- Holds two cable bundles on a robot's turn axis, high above the passage they come out of, so that they have length to twist in.
- Datum: centre of two M5 threads, 16 mm apart across, in a flat seat. The turn axis lies 56 mm ahead of it.
- Bundles: 26 and 16 mm thick, side by side, tied about 100 mm above the seat and within 15 mm of the axis, fore and aft.
- The passage's mouth is a ring 73 mm across on the axis and stands 7 mm above the seat.
- The post turns with the robot's head, while the cables' lower ends stand still: half a turn each way.
- Load: the cables' weight, 40 N at most.
- The tie must not slide along the post.
- Indoors, in a housing open to dust.

A folded strip does this job without welding or tooling. I cut it by laser from 2.5 mm DC01, 32 wide, round its edges, bend it once and zinc-plate it.

The bend starts 12 mm ahead of the screws, so the upright passes the passage's mouth with about 2 mm to spare. It is bent by 79°, not 90°, and so leans toward the axis: its front face comes from 39 mm behind the axis at the foot to 20 mm at the tie. The bundles lie against that face. The thick one's middle comes 7 mm behind the axis and the thin one's 12 mm; with a bend of 82° the thin one's would come 17 mm behind, which is 2 mm too far.

The tie's place is 100 mm up the leg, where a notch 3 deep in each edge keeps the tie from sliding. Side by side the bundles are 42 mm wide, so they overhang the strip and are pulled on to its edges. Left sharp by the laser, these can cut the insulation: they are rounded by 0.5 mm on both faces, in the notches too, before plating. The weight hangs about 37 mm ahead of the bend: 40 × 37 / 33 = 45 MPa, which soft sheet bears. Two 5.5 holes take the screws.

The model, in build123d:

```python
"""Centre post."""

import math
from collections import namedtuple
from functools import cache
from build123d import *

CENTRE = (0, 0)
CLEAR = {3: 3.4, 4: 4.5, 5: 5.5, 6: 6.6, 8: 9, 10: 11, 12: 13.5, 16: 18}


def polar(radius, angle, about=CENTRE):
    return about[0] + radius * math.cos(math.radians(angle)), about[1] + radius * math.sin(math.radians(angle))


def disc(d, about=CENTRE):
    return [(*about, d / 2)]


SUPPORT_T = 2.5
POST_HOLES = [(0, -8), (0, 8)]


def spot(axis, u, v, w):
    """The point at w along the axis and (u, v) across it: (y, z) on X, (x, z) on Y, (x, y) on Z."""
    return Vector({"X": (w, u, v), "Y": (u, w, v), "Z": (u, v, w)}[axis[-1]])


def way(side):
    return spot(side, 0, 0, -1 if side[0] == "-" else 1)


def on(side, at, w):
    """The place of a piece whose own z points to that side."""
    return Plane(spot(side, *at, w), spot(side, 1, 0, 0), way(side)).location


def corners(outline):
    """Each circle's arc: start, middle, end, radius and sweep."""
    normals = [math.degrees(math.atan2(b[1] - a[1], b[0] - a[0]) - math.acos(max(-1, min(1, (a[2] - b[2]) / math.dist(a[:2], b[:2])))))
               for a, b in zip(outline, outline[1:] + outline[:1])]
    arcs = []
    for (u, v, r), before, after in zip(outline, normals[-1:] + normals, normals):
        sweep = (after - before) % 360 if r >= 0 else -((before - after) % 360)
        arcs.append((*(polar(r, before + sweep * f, (u, v)) for f in (0, 0.5, 1)), r, sweep))
    return arcs


def sketch(axis, outline, w):
    """The face of an outline, square to the axis at w."""
    if len(outline) == 1:
        return Face(Wire.make_circle(outline[0][2], Plane(on(axis, outline[0][:2], w))))
    arcs, edges = corners(outline), []
    for arc, following in zip(arcs, arcs[1:] + arcs[:1]):
        start, middle, end, onward = (spot(axis, *p, w) for p in (*arc[:3], following[0]))
        straight = (onward - end).length > 1e-3
        if arc[3]:
            edges.append(Edge.make_three_point_arc(start, middle, end if straight else onward))
        if straight:
            edges.append(Edge.make_line(end, onward))
    return Face(Wire(edges))


def pad(axis, outline, w0, w1, draft=0, edge=0, mode=Mode.ADD):
    """Extrudes an outline from w0 to w1; it narrows by the draft, and its far edge is rounded."""
    face, along = sketch(axis, outline, w0), spot(axis, 0, 0, w1 - w0)
    solid = Solid.extrude(face, along)
    if draft:
        solid = solid.draft([f for f in solid.faces() if abs(f.normal_at().dot(along.normalized())) < 0.5], Plane(face.center(), z_dir=along), draft)
    if edge:
        solid = solid.fillet(edge, max(solid.faces(), key=lambda f: f.center().dot(along)).edges())
    add(solid, mode=mode)


def hollow(axis, outline, w0, w1, draft=0, edge=0):
    pad(axis, outline, w0, w1, draft, edge, Mode.SUBTRACT)


Sheet = namedtuple("Sheet", "t outline cutouts bends taps", defaults=[(), (), ()])  # taps: (x, y, thread) in the face that stays flat
Bend = namedtuple("Bend", "bearing start angle radius half", defaults=[500])  # the flange lies toward the bearing, within half of its middle, and begins to curve at start; outermost bends first


def bend_length(t, angle, radius):
    return math.radians(abs(angle)) * (radius + t * (0.38 if radius <= t else 0.43 if radius <= 3 * t else 0.5))


def folded(sheet):
    far, formed = 500, {}
    with BuildPart() as piece:
        pad("Z", sheet.outline, 0, sheet.t)
        for outline in [*sheet.cutouts, *(disc(d, (x, y)) for x, y, d in sheet.taps)]:
            hollow("Z", outline, 0, sheet.t)
        for bend in sheet.bends:
            line, length = Plane(Rot(0, 0, bend.bearing) * Pos(bend.start, 0, 0)), bend_length(sheet.t, bend.angle, bend.radius)
            zone, flange = (Solid.make_box(size, 2 * bend.half, 2 * far).moved(line.location * Pos(x, -bend.half, -far)) for x, size in ((0, length), (length, far)))
            hinge = Axis(line.from_local_coords((0, 0, sheet.t + bend.radius if bend.angle > 0 else -bend.radius)), line.y_dir * -math.copysign(1, bend.angle))
            section = min((piece.part & zone).faces(), key=lambda f: f.center().dot(line.x_dir))
            legs = [(piece.part & flange).solid(), *formed.get(bend.bearing, [])]
            formed[bend.bearing] = [Solid.revolve(section, abs(bend.angle), hinge), *(leg.translate(line.x_dir * -length).rotate(hinge, abs(bend.angle)) for leg in legs)]
            add([zone, flange], mode=Mode.SUBTRACT)
        for legs in formed.values():
            add(legs)
    return piece.part


def drilled(places, d):
    return [disc(d, p) for p in places]


def tongue(start, tie, half=13):
    """A strip with a waist that keeps a cable tie from sliding."""
    side = [(start + 3, 3 - half, 3), (tie - 7, 2 - half, 2), (tie, -half - 1, -4), (tie + 7, 2 - half, 2)]
    return side + [(u, -v, r) for u, v, r in side[::-1]]


Post = namedtuple("Post", "start angle leg")  # where its bend begins, and how far the tie lies beyond it
TALL_POST = Post(12, 79, 100)
EDGE_BREAK = 0.5  # the cables are tied over the strip's edges


def post_sheet(post):
    return Sheet(SUPPORT_T, tongue(-8, post.start + bend_length(SUPPORT_T, post.angle, SUPPORT_T) + post.leg, 16), drilled(POST_HOLES, CLEAR[5]), [Bend(0, post.start, post.angle, SUPPORT_T)])


@cache
def make_centre_post():  # holds the cables on the turn axis, high over their passage
    with BuildPart() as post:
        add(folded(post_sheet(TALL_POST)))
        fillet(post.edges().filter_by(Axis.Y).sort_by(Axis.Z)[-2:], EDGE_BREAK)  # from the tip's two edges it runs on round the whole outline, notches too
    return post.part


result = make_centre_post()
```
